This is the hub that swings in the fork at the end of a robot's forearm and houses the gears that twist the tool. All sizes are in mm from the point where the bend axis crosses the tool axis. The fork's cheeks stand 42 to each side, its root 78 behind. On the left sit a bearing ring of 90 × 10, outer face at 41, and a gear ring of 85 × 10, inner face at 16.5, with twelve 4.5 holes on a 75 circle; it drives the hub with up to 178 N m. On the right sits a bearing ring of 65 × 7, outer face at 41. Two 27 mm mitre gears mesh inside, one from the right and one from the front, each reaching out to 21. In front, a 64 mm cartridge seats at 50 on four M3 (42 circle), and an 80 mm reducer at 58 on twelve M3 (74 circle). It runs greased at 0 to 45 °C; 400 a year. To set the bend's zero, a 4 mm pin passes through the right cheek into the hub, 44 ahead of the bend axis. To set the twist's, a gauge reaches from a 4 mm hole on top of the hub, also 44 ahead, to the dowel hole in the tool flange.

The hub rides at the far end of the arm, so I make it in aluminium A356. Sand casting gives the crossed barrel and snout, and every fit is then bored from three sides.

The barrel is 100 mm across and 82 wide, which leaves 1 mm to each cheek. The bearing seats are 0.04 and 0.03 mm under size: warmed to 100 °C the body takes the rings freely, and it still grips them at about 55 °C.

The gear ring is held by eleven M4 screws. At 5 kN each, friction carries 11 × 5,000 × 0.12 × 0.0375 = 247 N m against 178. The twelfth hole stays empty, because its thread would break into the bore for the front gear. That bore is 28 mm, which leaves only 2.5 mm of wall under the gear ring's seat.

An 8 mm passage joins the two gear rooms, and an M6 port at the back takes grease.

CAD program (CadQuery, mm):

```python
"""Wrist body."""

import math
import cadquery as cq

PITCH = {3: 0.5, 4: 0.7}
WAYS = {"+X": (1, 0, 0), "-X": (-1, 0, 0), "+Y": (0, 1, 0), "-Y": (0, -1, 0), "+Z": (0, 0, 1)}


def face_at(way, x=0, y=0, z=0):
    """A work plane through a point that looks along an axis; its own x is X, or Y where it looks along X."""
    return cq.Plane((x, y, z), (0, 1, 0) if way[1] == "X" else (1, 0, 0), WAYS[way])


def turned(profile):
    """Revolves a closed profile of (diameter, height) about Z."""
    return cq.Workplane("XZ").polyline([(d / 2, z) for d, z in profile]).close().revolve(360, (0, 0), (0, 1)).val()


LEAD = 0.5  # lead-in chamfer
JIG_POINT = 118  # of the drills at the drill press


def shrunk(d):
    """The seat of a C3 bearing in aluminium: warmed to 100 C it takes the ring without force, and it stays tight up to 55 C."""
    return d - round(0.0004 * d, 2)


def tip(d, point=140):
    """Height of a drill's point."""
    return d / 2 / math.tan(math.radians(point / 2))


def tapped(d, depth):
    """A blind tapped hole, down from the origin."""
    pilot, deep = d - PITCH[d], depth + 3 * PITCH[d]
    return turned([(0, 0.1), (d, 0.1), (d, -depth), (pilot, -depth), (pilot, -deep), (0, -deep - tip(pilot))])


def zero_hole(d, depth):
    """A blind reamed hole, down from the origin."""
    deep = depth + 1
    return turned([(0, 0.1), (d, 0.1), (d, -deep), (0, -deep - tip(d - 0.15, JIG_POINT))])


def bore(plane, steps):
    """A stepped bore down from a plane: steps of (diameter, depth), with a lead-in as third number on those that fit."""
    profile, top = [(0, 0)], 0
    for d, depth, *lead in steps:
        profile += [(d + 2 * lead[0], top), (d, top - lead[0])] if lead else [(d, top)]
        top = -depth
        profile.append((d, top))
    return cq.Workplane(obj=turned([*profile, (0, top)]).moved(plane.location))


def ring(plane, tool, d, count, start, angle=360):
    """Like holes on a circle."""
    return cq.Workplane(plane).polarArray(d / 2, start, angle, count).eachpoint(lambda loc: tool.moved(loc), True)


SMALL_PLUG = 6
BEND_ZERO_R = 44
BODY_D, BODY_HALF, SNOUT_D, SNOUT_END = 100, 41, 80, 58
BEND_BEARING = (70, 90, 10)
SUPPORT_BEARING = (50, 65, 7)
SPLINE_D = 85
SPLINE_Z = 16.5
TWIST_PILOT = 64
CHAMBER_D = 30
CARTRIDGE_SEAT = SNOUT_END - 8
BODY_LEFT_FACE, BODY_RIGHT_FACE, SNOUT_FACE = face_at("+Y", y=BODY_HALF), face_at("-Y", y=-BODY_HALF), face_at("+X", SNOUT_END)
SPLINE_SEAT, MITRE_PORT = face_at("+Y", y=SPLINE_Z), face_at("-X", -BODY_D / 2, -8)


def wrist_body_skin():
    end = BODY_HALF + 2
    return (
        cq.Workplane("XY")
        .polyline([(0, -end), (BODY_D / 2 - 1, -end), (BODY_D / 2, 0), (BODY_D / 2 - 1, end), (0, end)])
        .close()
        .revolve(360, (0, 0), (0, 1))
        .union(cq.Workplane("YZ").circle(SNOUT_D / 2).extrude(SNOUT_END + 2))
        .edges("not (%CIRCLE or %LINE)")
        .fillet(2)
    )


# machined faces
wrist = wrist_body_skin().intersect(cq.Workplane("XY").box(2 * SNOUT_END, 2 * BODY_HALF, 2 * SNOUT_END))

# left side
wrist = (
    wrist.cut(bore(BODY_LEFT_FACE, [(shrunk(BEND_BEARING[1]), BEND_BEARING[2], LEAD), (SPLINE_D, BODY_HALF - SPLINE_Z, LEAD)]))
    .cut(ring(SPLINE_SEAT, tapped(4, 11), 75, 11, 30, 300))  # the hole over the twist shaft stays empty
    .cut(cq.Workplane(SPLINE_SEAT).center(-6, 0).circle(8 / 2).extrude(-(SPLINE_Z + 6)))
)

# right side
wrist = (
    wrist.cut(bore(BODY_RIGHT_FACE, [(shrunk(SUPPORT_BEARING[1]), SUPPORT_BEARING[2], LEAD), (60, BODY_HALF - 20), (CHAMBER_D, BODY_HALF - 2)]))
    .cut(cq.Workplane(obj=zero_hole(4, 5).moved(face_at("-Y", BEND_ZERO_R, -BODY_HALF).location)))
)

# snout
wrist = (
    wrist.cut(bore(SNOUT_FACE, [(TWIST_PILOT, SNOUT_END - CARTRIDGE_SEAT, LEAD), (34, SNOUT_END - CARTRIDGE_SEAT + 2), (CHAMBER_D - 2, SNOUT_END - 5)]))
    .cut(ring(SNOUT_FACE, tapped(3, 7), 74, 12, 15))
    .cut(ring(face_at("+X", CARTRIDGE_SEAT), tapped(3, 7), 42, 4, 45))
)

# round the body
wrist = (
    wrist.cut(cq.Workplane(MITRE_PORT).circle(5 / 2).extrude(-36))
    .cut(cq.Workplane(MITRE_PORT).circle(SMALL_PLUG / 2).extrude(-8.1))
    .cut(cq.Workplane(obj=zero_hole(4, 6).moved(face_at("+Z", 44, 0, SNOUT_D / 2).location)))  # a gauge reaches from here to the tool flange's dowel hole
)

result = wrist
```
